- Datum: the face that seals towards the tank, height 0, on the port's axis.
- This piece joins a tank's air port to a smaller, replaceable hose nipple.
- Port below: an Rp1/4 thread, 11 mm deep, whose flat top face is at −1.5. A nylon washer, 12.2 by 17 by 1.5 mm, fills the gap and must stay on this piece when it is unscrewed.
- Nipple above: a male G1/8 end, 8 mm long, with a 1.5 mm washer, 14 mm across, under its shoulder. It enters 6.5 mm.
- Compressed air at up to 9 bar, flowing freely both ways, since the tank is also vented through here.
- A guard ring stands 28 mm from the axis; a spanner must still fit from above.
- 3,000 a year, in damp rooms.

Small threaded fittings in damp air suit brass, and C360 cuts fast. I turn it from 16 mm hexagon bar, so the spanner flats come with the stock.

The lower stud is G1/4 and 10 mm long. Less the washer, it enters 8.5 mm of the port's 11. A 2.1 mm relief under the shoulder goes below the thread's root, and the washer sits captive in it.

The hexagon is 11 mm high, to hold a G1/8 thread that ends 9 mm down, beyond the nipple's 6.5 mm. The wall outside that thread is 3.1 mm at the flats. A lead-in, 10 mm wide and 1.2 mm deep, clears the nipple's last turn, so its shoulder can pull down on the washer.

A 6 mm bore runs right through with no valve in it, so air can enter and leave.

The part in FreeCAD (millimetres):

```python
"""Inlet adapter."""

import FreeCAD as App
import Part
from FreeCAD import Vector
from math import cos, radians, sin, sqrt, tan

G14 = 13.157
G18 = 9.728
G18_DRILL = 8.8
STUD_L, STUD_RELIEF, STUD_UNDERCUT = 10, 2.1, 0.9  # male ends; their relief and chamfer reach under the thread's root
ADAPTER_AF, ADAPTER_H, AIR_BORE = 16, 11, 6
ADAPTER_THREAD, ADAPTER_DRILLED, LEAD_IN_D, LEAD_IN_H = 9, 10.5, 10, 1.2  # the lead-in clears the nipple's last turn


def hexagon_chamfer(flats):
    """Where the 30 degree chamfer of a hexagon runs out past its corners: radius and depth."""
    corner = flats / sqrt(3) + 0.1
    return corner, (corner - flats / 2 + 0.1) * tan(radians(30))


def hexagon(flats, height):
    corner, drop = hexagon_chamfer(flats)
    profile = Part.makePolygon([
        Vector(0, 0, 0),
        Vector(flats / 2 - 0.1, 0, 0),
        Vector(corner, 0, drop),
        Vector(corner, 0, height - drop),
        Vector(flats / 2 - 0.1, 0, height),
        Vector(0, 0, height),
        Vector(0, 0, 0),
    ])
    envelope = Part.Face(profile).revolve(Vector(0, 0, 0), Vector(0, 0, 1), 360)
    radius = flats / sqrt(3)
    corners = [Vector(radius * cos(radians(a)), radius * sin(radians(a)), 0) for a in range(0, 360, 60)]
    prism = Part.Face(Part.makePolygon(corners + corners[:1])).extrude(Vector(0, 0, height))
    return prism.common(envelope)


def stud(d, length):
    """A male thread under a shoulder at z = 0, with its relief and chamfer."""
    relief = Part.makeCylinder(d / 2 - STUD_UNDERCUT, STUD_RELIEF, Vector(0, 0, -STUD_RELIEF))
    thread = Part.makeCylinder(d / 2, length - STUD_RELIEF - STUD_UNDERCUT, Vector(0, 0, STUD_UNDERCUT - length))
    chamfer = Part.makeCone(d / 2 - STUD_UNDERCUT, d / 2, STUD_UNDERCUT, Vector(0, 0, -length))
    return thread.multiFuse([chamfer, relief])


adapter = hexagon(ADAPTER_AF, ADAPTER_H).fuse(stud(G14, STUD_L))
for diameter, depth in (
    (AIR_BORE, ADAPTER_H + STUD_L),
    (G18_DRILL, ADAPTER_DRILLED),
    (G18, ADAPTER_THREAD),
    (LEAD_IN_D, LEAD_IN_H),
):
    adapter = adapter.cut(Part.makeCylinder(diameter / 2, depth, Vector(0, 0, ADAPTER_H - depth)))

result = adapter.removeSplitter()
Part.show(result)
```
